The top plate of a small racing quadcopter, 2,000 a year, carries a 105 x 35 x 25 mm, 185 g battery at up to 4 g, held by a lengthwise 15 mm strap and a 12 mm strap round the body, and shares its 11.1 V among four speed controllers below (20 A each, 30 A peak), a regulator on top and spare outlets. From the craft's middle, x forward, it rests on four nylon blocks, 26 x 6 mm, centred at x ±92, y ±21.5, with M2 screws 10.5 mm either side of each centre. It also holds M2 canopy posts at x ±76.4, y ±20, whose 4.6 x 2 mm tabs are centred at y ±23.4, and four camera dampers with 6.5 mm necks, grooved for a 2 mm plate, at x 65, y ±15.3 and x 103, y ±13.4; the canopy's sides are 50 mm apart.

The plate has to carry both load and current, so I make it a circuit board: 2 mm FR4 with four layers of 4 oz copper, two for each pole. Beside the rear window, at the posts' notches and screws, that leaves up to 6.7 mm² a pole, or 12 A/mm² at 80 A.

It is 214 mm long and 49 mm wide, inside the canopy. Two windows, 16 and 22 mm wide, let the 15 mm strap thread through. The pack's 7.3 N at mid-span gives 7.3 × 184 / 4 = 336 N mm; the 27 mm left beside the front window has a modulus of 18 mm³, so the stress is 19 MPa, little for FR4.

Solder holes come in pairs 8 mm apart: 2 mm for the speed controllers, 4 mm for the battery lead at the tail, 1.6 mm for regulator and spares. Notches in the edges take the posts' tabs, so that one screw holds each post without letting it turn.

The part in build123d (millimetres):

```python
"""Deck."""

from build123d import *

TUBE_X = 92
HALF_WIDTH = 24.5
DECK_T = 2
BODY_X = 105
DECK_NOSE_X, DECK_NOSE_Y = 109, 19.5
DECK_WINDOWS = [(-70, 28, 16), (-5.5, 47, 22)]  # x, length, width
DECK_SLOT_X, DECK_SLOT_Y, DECK_SLOT_L = -60.5, 18, 21
SLOT_W = 2
PAD_Y = 21.7
PAD_PITCH = 8
DRIVE_PAD_X, INNER_PAD_Y = -40, 9.5
REGULATOR_PAD_X = 39
BATTERY_PAD_X = -101
BATTERY_PAD_Y = 4
OUTLET_HOLE, DRIVE_HOLE, BATTERY_HOLE = 1.6, 2, 4
DAMPER_AT = [(x, s * y) for x, y in ((65, 15.3), (103, 13.4)) for s in (-1, 1)]
DAMPER_NECK = 6.5
M2_CLEAR = 2.2
BLOCK_T = 6
BLOCK_SCREW_X = 10.5
BLOCK_PEG_X = 5.5
BLOCK_Y = HALF_WIDTH - BLOCK_T
BLOCK_SCREWS, BLOCK_PEGS = ([(s * TUBE_X + dx, t * (BLOCK_Y + BLOCK_T / 2)) for s in (1, -1) for t in (1, -1) for dx in (-x, x)] for x in (BLOCK_SCREW_X, BLOCK_PEG_X))
POST_X = 76.4
POST_W = 4.8
POST_SCREW_Y = 20
POST_TAB = 2


def both_sides(half):
    """An outline from the points of its left half."""
    return [*((x, -y) for x, y in half), *reversed(half)]


def deck_sketch():
    with BuildSketch() as plan:
        Polygon(*both_sides([(-BODY_X, HALF_WIDTH), (BODY_X, HALF_WIDTH), (DECK_NOSE_X, DECK_NOSE_Y)]), align=None)
        fillet(plan.vertices(), 1)
        with Locations(*[(s * POST_X, t * HALF_WIDTH) for s in (1, -1) for t in (1, -1)]):
            RectangleRounded(POST_W + 0.6, 2 * POST_TAB + 0.6, 0.5, mode=Mode.SUBTRACT)
        for x, length, width in DECK_WINDOWS:
            with Locations((x, 0)):
                RectangleRounded(length, width, 1.5, mode=Mode.SUBTRACT)
        with Locations((DECK_SLOT_X, DECK_SLOT_Y), (DECK_SLOT_X, -DECK_SLOT_Y)):
            SlotOverall(DECK_SLOT_L, SLOT_W, mode=Mode.SUBTRACT)
        with Locations(*DAMPER_AT):
            Circle(DAMPER_NECK / 2, mode=Mode.SUBTRACT)
    return plan.sketch


POST_SCREWS = [(s * POST_X, t * POST_SCREW_Y) for s in (1, -1) for t in (1, -1)]
DECK_PADS = [
    *(((DRIVE_PAD_X - PAD_PITCH / 2, y), (DRIVE_PAD_X + PAD_PITCH / 2, y), DRIVE_HOLE) for y in (INNER_PAD_Y, -INNER_PAD_Y, PAD_Y, -PAD_Y)),
    *(((REGULATOR_PAD_X + PAD_PITCH / 2, y), (REGULATOR_PAD_X - PAD_PITCH / 2, y), OUTLET_HOLE) for y in (-PAD_Y, PAD_Y)),
    *(((s * TUBE_X + t * PAD_PITCH / 2, t * PAD_Y), (s * TUBE_X - t * PAD_PITCH / 2, t * PAD_Y), OUTLET_HOLE) for s in (1, -1) for t in (1, -1)),
    ((BATTERY_PAD_X, -BATTERY_PAD_Y), (BATTERY_PAD_X, BATTERY_PAD_Y), BATTERY_HOLE),
]

with BuildPart() as deck:
    extrude(deck_sketch(), DECK_T)
    with Locations(*BLOCK_SCREWS, *POST_SCREWS):
        Hole(M2_CLEAR / 2)
    for minus, plus, hole in DECK_PADS:
        with Locations(minus, plus):
            Hole(hole / 2)

result = deck.part
```
